- Top of a drone motor's turning shell: links shaft, steel ring and propeller. Heights are from the motor's mounting face.
- Shaft: 5.025 mm seat from 25 to 32.5, with a collar below 25.
- Steel ring: 35.4 mm bore, 39 mm outside, upper end at 27.5.
- Fourteen magnets inside the ring, each 21 degrees wide, between radii 16.2 and 17.7, top ends at 25. They must be evenly spaced.
- Fixed coils rise to 27.2, inside radius 15.
- Propeller hub: 14 mm across, lies on top at 33, clamped by a nut.
- Load: 0.62 N m, 40 N, up to 20,000 rpm. The coils need air.
- 4,000 a year.

At 20,000 rpm everything here must run true, so crown, bore and ring spigot are turned in one holding from 7075-T6. Magnet seats and windows are milled afterwards.

The 5.00 mm bore grips the shaft over about 7 mm of length. The spigot is 35.48 mm across, 0.08 mm over the ring's bore, and a shoulder stops the ring at 27.5. Below the spigot stand fourteen fingers, 1.3 mm wide and 3 mm long. They fill the gaps between magnets to within about 0.06 mm, so the magnets space themselves during gluing, and the spigot's end sets their height.

A pocket 3.4 mm deep clears the coil ends by 1.2 mm. Six windows in the crown let air through. The spokes between them are 3.5 mm wide with parallel sides. The crown rises to a 14 mm flat that matches the propeller's hub, which drives by friction under its nut.

The part in build123d (millimetres):

```python
"""Bell cap."""

import math
from build123d import *

STATOR_H = 14
STATOR_Z = 11
POLES = 14
BELL_D, RING_Z, RING_H = 39, 9.5, 18
RING_WALL = 1.8  # it carries half a pole's flux below the steel's knee
RING_BORE = BELL_D - 2 * RING_WALL
CAP_Z = STATOR_Z + STATOR_H  # the magnets butt on the cap's spigot
FINGER_W, FINGER_H = 1.3, 3  # fingers on the spigot space the magnets
CAP_POCKET, CAP_BOSS_D, CAP_POCKET_D, CAP_WINDOWS = 3.4, 10, 33.2, 6
BELL_TOP, SEAT_Z, SEAT_D = 29.5, 33, 14
PRESS = 0.08
SHAFT_D = 5
LEAD_IN = 0.3


def outline(corners):
    """A face inside corners (x, y, radius); a corner without a radius stays sharp."""
    marks = []
    for k, corner in enumerate(corners):
        here = Vector(corner[:2])
        back, on = ((Vector(corners[j % len(corners)][:2]) - here).normalized() for j in (k - 1, k + 1))
        radius, half = corner[2] if len(corner) > 2 else 0, math.radians(back.get_angle(on)) / 2
        reach = radius / math.tan(half)
        marks.append((here + back * reach, here + (back + on).normalized() * (radius / math.sin(half) - radius), here + on * reach))
    edges = []
    for (start, middle, end), following in zip(marks, marks[1:] + marks[:1]):
        if (end - start).length > 1e-6:
            edges.append(Edge.make_three_point_arc(start, middle, end))
        edges.append(Edge.make_line(end, following[0]))
    face = Face(Wire(edges))
    return face if face.normal_at().Z > 0 else -face


CAP_TOP = [(BELL_D / 2, BELL_TOP), (BELL_D / 2 - 1, BELL_TOP + 0.8), (SEAT_D / 2 + 1, SEAT_Z - 1), (SEAT_D / 2, SEAT_Z)]


def cap_windows():
    with BuildSketch() as windows:
        with PolarLocations(0, CAP_WINDOWS):
            add(outline([(8, -2.6, 1.7), (15.3, -6.8, 1.7), (16.6, 0, 12), (15.3, 6.8, 1.7), (8, 2.6, 1.7)]))
    return windows.sketch


spigot, bore, c, tips = (RING_BORE + PRESS) / 2, SHAFT_D / 2, LEAD_IN, CAP_Z - FINGER_H
with BuildPart() as cap:
    with BuildSketch(Plane.XZ):
        Polygon((bore, CAP_Z + c), (bore + c, CAP_Z), (CAP_BOSS_D / 2, CAP_Z), (CAP_BOSS_D / 2, CAP_Z + CAP_POCKET), (CAP_POCKET_D / 2, CAP_Z + CAP_POCKET),  # room for the coils
                (CAP_POCKET_D / 2, tips), (spigot - c, tips), (spigot, tips + c), (spigot, RING_Z + RING_H), (BELL_D / 2, RING_Z + RING_H), *CAP_TOP, (bore, SEAT_Z), align=None)
    revolve(axis=Axis.Z)
    with BuildSketch(Plane.XY.offset(tips)):  # a seat for each magnet, between two fingers
        Circle(BELL_D / 2)
        with PolarLocations(spigot, POLES, 180 / POLES):
            Rectangle(4, FINGER_W, mode=Mode.SUBTRACT)
    extrude(amount=FINGER_H, mode=Mode.SUBTRACT)
    extrude(cap_windows(), SEAT_Z, mode=Mode.SUBTRACT)

result = cap.part
```
